Design the end wall of a small welded carriage that rolls between two rails. y = 0 is its middle, z = 0 the underside of its 25 mm deck.
- Welded to it: the deck, out to y = ±268; roller cheeks at y = ±318 to ±338, z = -85 to 48; and a tie bar below, whose top is at z = -176, y = 270 to 310.
- Two shock absorbers, M33 × 1.5, pass through at y = ±260, z = -23.5. Each pushes with 12.6 kN on average in an emergency stop.
- Rail wipers: M5 at y = ±328, z = -34.5 and -6.5.
- One of the two walls carries a cable-chain post: M8 at y = -270 and -200, z = 12 and 38.
- Keep within y = ±340, for the rails, and below z = -150 within ±335, for fixed stops.
- 50 a year.

Everything this wall holds lies in one plane, so it is a flat S355 plate, 12 mm thick, laser-cut and then tapped.

The upper part is 676 wide and covers z = -85 to 48, the full height of the cheeks, so each cheek is welded along its whole end. It clears the rails by 2 mm. Below it a skirt 620 wide reaches down to the tie bar and passes the fixed stops with 25 mm to spare.

The absorbers screw straight into the plate. On a cylinder of 33 mm diameter and 12 mm length, 12.6 kN is a shear of about 10 MPa. The push also bends the wall, and that sets its thickness and its steel. Each absorber's axis lies 23.5 mm below the deck, which makes 12.6 kN × 23.5 mm = 296 N m. Spreading at 45° from the thread, the load reaches 40 mm of the deck's edge on one side of the axis; on the other the deck ends after 8 mm. In a 10 mm plate these 48 mm have a section modulus of 48 × 10² / 6 = 800 mm³, so the stress is about 370 MPa, where S235 yields at 235. The cheek, 58 mm away, takes only about a sixth of the load, and the tie bar is far below and holds the skirt's edge at the positive y end only. So the plate is 12 mm of S355: 48 × 12² / 6 = 1152 mm³ gives 257 MPa against 355, even without the cheek. The extra 2 mm are on the outside, where they leave the deck and the cheeks as they are. The tie bar's designer is asked to make it 2 mm longer at each end, so that it still ends flush with the walls.

Both walls get the post's four M8 threads. One drawing then serves both ends, at the price of four unused holes.

The model, in CadQuery:

```python
"""Y rib. Both ribs have the chain post's holes."""

import cadquery as cq


def grid(ys, zs):
    """Every point that these coordinates make."""
    return [(y, z) for y in ys for z in zs]


def both(half, middle=0):
    return middle - half, middle + half


RACK = 29
Y_GUIDE_RAIL_H, Y_GUIDE_CHEEK_T, Y_GUIDE_SEAT = 27, 20, 12
SHOULDER = 2
LAND_H = 3
OVER_RACK = LAND_H + RACK + 2  # from a rail's seat to the carriage's deck
WIPER_SCREW = 14
Y_ABSORBER_D = 33  # two at each end
MEMBER_H = 200
Y_RAIL_EDGE = 340
Y_RAIL_Z = MEMBER_H + Y_GUIDE_SEAT + Y_GUIDE_RAIL_H / 2
Y_RACK_Z = MEMBER_H + Y_GUIDE_SEAT + LAND_H
ROOT_BAR_T = 15
SLIDE_Z = MEMBER_H + Y_GUIDE_SEAT + OVER_RACK
Y_RAIL_BELOW = Y_RAIL_Z - SLIDE_Z
Y_DECK_Y = Y_RAIL_EDGE - SHOULDER
RIB_T, RIB_Z, RIB_SKIRT = 12, (-85, 48), (both(310), -176)  # S355, for the absorbers' push bends it
Y_ABSORBER_AT = grid(both(260), [Y_RACK_Z - SLIDE_Z + ROOT_BAR_T / 2])
POST_Y = (-305, -165)
POST_SCREWS = grid(both(35, sum(POST_Y) / 2), (12, 38))

Y_WIPER_Y = Y_DECK_Y - Y_GUIDE_CHEEK_T / 2

rib = (
    cq.Workplane("YZ")
    .polyline(
        [
            (-Y_DECK_Y, RIB_Z[1]),
            (-Y_DECK_Y, RIB_Z[0]),
            (RIB_SKIRT[0][0], RIB_Z[0]),
            (RIB_SKIRT[0][0], RIB_SKIRT[1]),
            (RIB_SKIRT[0][1], RIB_SKIRT[1]),
            (RIB_SKIRT[0][1], RIB_Z[0]),
            (Y_DECK_Y, RIB_Z[0]),
            (Y_DECK_Y, RIB_Z[1]),
        ]
    )
    .close()
    .extrude(RIB_T)
    .pushPoints(grid(both(Y_WIPER_Y), both(WIPER_SCREW, Y_RAIL_BELOW)))
    .circle(5 / 2)
    .cutBlind(RIB_T)
    .pushPoints(POST_SCREWS)
    .circle(8 / 2)
    .cutBlind(RIB_T)
    .pushPoints(Y_ABSORBER_AT)
    .circle(Y_ABSORBER_D / 2)
    .cutBlind(RIB_T)
)

result = rib
```
